The hook block of a 5 t hoist hangs in four falls of one rope, two round each of its sheaves. Design the sheave.

- Rope: 8 mm steel, compacted. The two falls round a sheave rise 160 mm apart, centre to centre, within 2 mm.
- Pin: ground and chromed, 39.95 mm in diameter, fixed in the block. Grease comes out of it inside each sheave's bore.
- Width available for each sheave: 42 mm, between its twin and a spacer.
- The block's side plates reach 99 mm from the pin's axis, and the sheave should stay within them.
- Load on one sheave: 25 kN, turning slowly.
- Four are wanted each year.

Because the pin is hard and greased, the sheave can run on it directly if it is made of bearing metal. Phosphor bronze saves a separate bush. With a 40.1 mm bore and 41.7 mm of width, the pressure is 25,000 / (40 x 41.7) = 15 MPa, which is mild for greased bronze. The width also leaves 0.3 mm of side play.

The groove follows DIN 15061 for this rope: a seat of 4.3 mm radius, 15 mm deep, open by 45 degrees. The rope is supported round its underside and can't easily jump out.

The outside is 180 mm, inside the side plates' edge. The groove's floor is then 150 mm across, and the rope's centre lines lie 158 mm apart, close to the 160 mm of the falls.

The whole part is turned from solid. Four a year would not pay for a casting pattern.

The part in build123d (millimetres):

```python
"""Hook sheave."""

import math
from build123d import *

def grid(xs, ys):
    return [(x, y) for x in xs for y in ys]


def pair(half, middle=0):
    return (middle - half, middle + half)


PIN_D = 40
SHEAVE_GROOVE = (4.3, 15, 45)  # DIN 15061 for an 8 rope: seat radius, depth, opening angle
HOOK_SHEAVE = (168, 42, PIN_D + 0.1)


def outline(points):
    """A polygon through (x, y) or (x, y, corner radius), anticlockwise."""
    with BuildSketch() as sketch:
        Polygon(*[p[:2] for p in points], align=None)
        for x, y, radius in (p for p in points if len(p) > 2 and p[2]):
            fillet(sketch.vertices().sort_by_distance((x, y, 0))[0], radius)
    return sketch.sketch


diameter = HOOK_SHEAVE[0] + 12
width = HOOK_SHEAVE[1] - 0.3
bore = HOOK_SHEAVE[2]

seat, depth, angle = SHEAVE_GROOVE
rim, flare = diameter / 2, math.radians(angle / 2)
apex = rim - depth + seat - seat / math.sin(flare)
groove = outline([(apex, 0, seat), *grid([rim], pair((rim - apex) * math.tan(flare)))])
with BuildPart() as part:
    with BuildSketch(Plane.XZ):
        with Locations(((diameter + bore) / 4, 0)):
            Rectangle((diameter - bore) / 2, width)
        add(groove, mode=Mode.SUBTRACT)
    revolve(axis=Axis.Z)

result = part.part
```
